- Half of the casing round two throwing wheels; 6,000 halves a year.
- Datum: on the ball's path midway between the wheels, x forward, y toward one wheel. The halves meet at z 0.
- Wheels: 50 x 14, at y ±44. The motor at y -44 sits on this half, the one at y +44 on the opposite half.
- Motor: 27.7 across, face at z 13, two M2.5 screws 16 apart; 5 W of heat.
- Motor cover: seat at z 38, 2.9 screws at (±22, -26).
- Discharge tube: 48 across, with a 55 flange at x -28.2 to -25.8. The head rolls on it 80° each way against a lug.
- Ball plunger: 6 x 7, pressed in at x -21.
- Muzzle ring: 62 across at the front face, x 31; 67 flange behind it.
- Balls: 40.0 to 40.6.

The two motors sit diagonally opposite. Half a turn about the ball's path therefore carries one half onto the other, and a single ABS mould makes both. The screw posts follow the same rule: clearance holes at y -66.5, cored pilots with locating spigots at y +66.5.

Walls are 2.2 mm. The motor stands in a well 28 mm across, whose floor takes its two screws. Four slots in the well let the wheel's draught reach the can.

Half bores at each end close over the discharge tube and the muzzle ring, so their flanges are trapped without screws. One rib meets the tube's lug as the roll stop, and another keys the muzzle ring.

A guide rib runs 20.8 mm from the axis. It leaves the largest ball 0.5 mm and keeps it in line when the head lies on its side. The plunger's seat is bored 5.92 mm for a press fit.

The model, in build123d:

```python
"""Head shell. Both halves of the head are this piece, the one turned half a turn about the muzzle."""

import math
from build123d import *

def tan(degrees):
    return math.tan(math.radians(degrees))


WALL, DRAFT, PIN_DRAFT = 2.5, 1, 0.6
PILOT, CLEAR, HEAD_ROOM, BOSS_D = 2.3, 3.2, 6.2, 6.4  # for 2.9 tapping screws
POST_D = HEAD_ROOM + 3.6  # hollow post that a screw is sunk in
BORE = 43
PIPE_D = BORE + 2 * WALL
TUBE_L = 37
TUBE_FLANGE = (25.8, 28.2)
FLANGE_D = 55
DETENT_X = 33
PLUNGER_D = 6
PLUNGER_L = 7
PLUNGER_Z = PIPE_D / 2 + 0.4
WHEEL_X = 54  # the datum lies this far ahead of the point from which TUBE_L, TUBE_FLANGE and DETENT_X are measured
HEAD_X, HEAD_Y, HEAD_SIDE, HEAD_WALL, HEAD_CORNER = 31, 72.5, 44.5, 2.2, 4
COVER_Z = 38
COVER_FROM = 6
WHEEL_Y = 44
MOTOR_Z = 13
MOTOR_D = 27.7
MOTOR_HOLES = 16
SHELL_POST = (25, 66.5)
COVER_SCREW = (22, -26)
WELL_VENT = 7
MUZZLE_D = 62
MUZZLE_THROAT, GUIDE_Z = 9, 20.8


def outline(*corners):
    """A polygon; a third number rounds that corner."""
    anticlockwise = sum(a[0] * b[1] - a[1] * b[0] for a, b in zip(corners, corners[1:] + corners[:1])) > 0
    with BuildSketch() as sketch:
        Polygon(*[corner[:2] for corner in corners[::1 if anticlockwise else -1]], align=None)
        for x, y, *radius in corners:
            if radius:
                fillet(sketch.vertices().sort_by_distance((x, y, 0))[0], radius[0])
    return sketch.sketch


def oblong(x0, y0, x1, y1, r=0):
    return outline(*[(x, y, r) if r else (x, y) for x, y in ((x0, y0), (x1, y0), (x1, y1), (x0, y1))])


def taper(sketch, z0, z1, draft=DRAFT, mode=Mode.ADD):
    """The sketch, laid at z0 and drawn to z1; its walls lean in on the way."""
    height = (0, 0, abs(z1 - z0))
    solid = Solid.extrude_taper(sketch.face(), height, draft) if draft else Solid.extrude(sketch.face(), height)
    add(Pos(0, 0, z0) * (solid if z1 > z0 else solid.mirror(Plane.XY)), mode=mode)


def boss(d, z0, z1, draft=PIN_DRAFT, mode=Mode.ADD):
    """A round from z0 to z1, d across at z1 and wider at its root."""
    height, root = abs(z1 - z0), Plane((0, 0, z0), z_dir=(0, 0, z1 - z0))
    add(Solid.make_cone(d / 2 + height * tan(draft), d / 2, height, root) if draft else Solid.make_cylinder(d / 2, height, root), mode=mode)


def bore(d, z0, z1, draft=0):
    boss(d, z0, z1, draft, Mode.SUBTRACT)


def pilot(z0, z1, d=PILOT):
    """A cored hole that a tapping screw enters at z0; d is its mean diameter."""
    bore(d - abs(z1 - z0) * tan(PIN_DRAFT), z0, z1, PIN_DRAFT)


def across(plane, sketch, start, end, mode=Mode.ADD):
    """The sketch on that plane, extruded from start to end along its normal."""
    add(Solid.extrude((plane.offset(start) * sketch).face(), plane.z_dir * (end - start)), mode=mode)


def half_turned(*profile, mode=Mode.ADD):
    """Corners (r, y), revolved about y through the half above z = 0."""
    add(Solid.revolve(outline(*profile).face(), 180, Axis((0, 0, 0), (0, -1, 0))), mode=mode)


ALONG_X = Rot(0, 90, 0)


def head_plan(inset):
    return oblong(inset - HEAD_X, inset - HEAD_Y, HEAD_X - inset, HEAD_Y - inset, HEAD_CORNER - inset)


def shell_body(inset):
    low, step = COVER_Z - inset, COVER_FROM + inset
    with BuildPart() as part:
        taper(head_plan(inset), 0, HEAD_SIDE - inset)
        fillet(part.edges().group_by(Axis.Z)[-1], 2.8 - inset)
        across(Plane.YZ, outline((-90, low), (step, low), (step + 0.3, low + 15), (-90, low + 15)), -40, 40, Mode.SUBTRACT)
    return part.part


def well_vents():
    """Four slots that lay the motor's can open to the wheel's draught"""
    with BuildPart() as part:
        with Locations((0, -WHEEL_Y)):
            with PolarLocations(MOTOR_D / 2, 4, 45):
                taper(oblong(-3.5, -WELL_VENT / 2, 3.5, WELL_VENT / 2, 1), COVER_Z, MOTOR_Z - 2, PIN_DRAFT)
    return part.part


side, (px, py), tube_front = COVER_Z - HEAD_WALL, SHELL_POST, TUBE_FLANGE[1] + 0.2 - WHEEL_X
with BuildPart() as part:
    add(shell_body(0))
    with Locations(Rot(0, 0, -90)):  # neck, which runs on the discharge tube
        half_turned((0, -HEAD_X - 6.5), (PIPE_D / 2 + 2.4, -HEAD_X - 6), (PIPE_D / 2 + 2.4, -HEAD_X + 1), (0, -HEAD_X + 1))
    add(shell_body(HEAD_WALL), mode=Mode.SUBTRACT)
    with Locations((0, -WHEEL_Y)):  # motor well
        boss(MOTOR_D + 4.6, side, MOTOR_Z - 2)
        bore(MOTOR_D + 0.3, COVER_Z, MOTOR_Z, PIN_DRAFT)
        bore(10.2, MOTOR_Z - 2, MOTOR_Z)
        with GridLocations(MOTOR_HOLES, 0, 2, 1):
            bore(2.7, MOTOR_Z - 2, MOTOR_Z)
    add(well_vents(), mode=Mode.SUBTRACT)
    with Locations((-px, -py), (px, -py)):
        boss(POST_D - 0.4, side, 0)
        bore(HEAD_ROOM - 0.4, COVER_Z, 4, PIN_DRAFT)
        bore(CLEAR, 0, 4)
        bore(5.4, 0, 1.6)
    with Locations((-px, py), (px, py)):
        boss(POST_D - 0.4, HEAD_SIDE - HEAD_WALL, 0)
        boss(5.2, 0, -1.4)  # locates the other half
        pilot(-1.4, 12)
        bore(HEAD_ROOM - 0.4, HEAD_SIDE, 12, PIN_DRAFT)
    with Locations((-COVER_SCREW[0], COVER_SCREW[1]), COVER_SCREW):
        boss(BOSS_D, side, COVER_Z - 8)
        pilot(COVER_Z, COVER_Z - 8)
    taper(oblong(-HEAD_X + 1.5, -1.08, tube_front + 1, 1.08), side + 1, FLANGE_D / 2 + 0.7, PIN_DRAFT)  # roll stop
    taper(oblong(HEAD_X - 7, -1.1, HEAD_X - 1.5, 1.1), side + 1, MUZZLE_D / 2 + 0.9, PIN_DRAFT)  # key for the muzzle ring
    for y, roof in ((-14, side), (14, HEAD_SIDE - HEAD_WALL)):  # ribs on the inner sides of the two flanges
        taper(oblong(tube_front - 0.1, y - 1, tube_front + 8, y + 1), roof, 20.8, PIN_DRAFT)
        taper(oblong(HEAD_X - 13, y - 1, HEAD_X - 5, y + 1), roof, 24, PIN_DRAFT)
    with BuildPart():  # keeps the ball in line with the muzzle when the head is rolled
        start, end = TUBE_L + 0.5 - WHEEL_X, HEAD_X - MUZZLE_THROAT - 0.5
        taper(oblong(start - 2, -1, end, 1), side + 1, GUIDE_Z, PIN_DRAFT)
        ramp = outline((start - 3, GUIDE_Z), (start + 6, GUIDE_Z), (start + 0.1, PIPE_D / 2 - 1.5), (start, PIPE_D / 2 + 0.5), (start - 3, PIPE_D / 2 + 0.5))
        across(Plane.XZ, ramp, -2, 2, Mode.SUBTRACT)
    with Locations((DETENT_X - WHEEL_X, 0)):  # seat of the ball plunger
        seat = PLUNGER_Z + 1
        boss(PLUNGER_D + 3, side, seat)
        bore(PLUNGER_D + 1, PIPE_D / 2, seat)
        bore(PLUNGER_D - 0.08, seat, PLUNGER_Z + PLUNGER_L + 0.5)
        bore(PLUNGER_D - 0.4, seat, side, PIN_DRAFT)
    with Locations(ALONG_X):
        bore(PIPE_D + 0.3, -HEAD_X - 8, -HEAD_X + HEAD_WALL + 1)
        bore(MUZZLE_D + 0.3, HEAD_X - HEAD_WALL - 1, HEAD_X + 1)

result = part.part
```
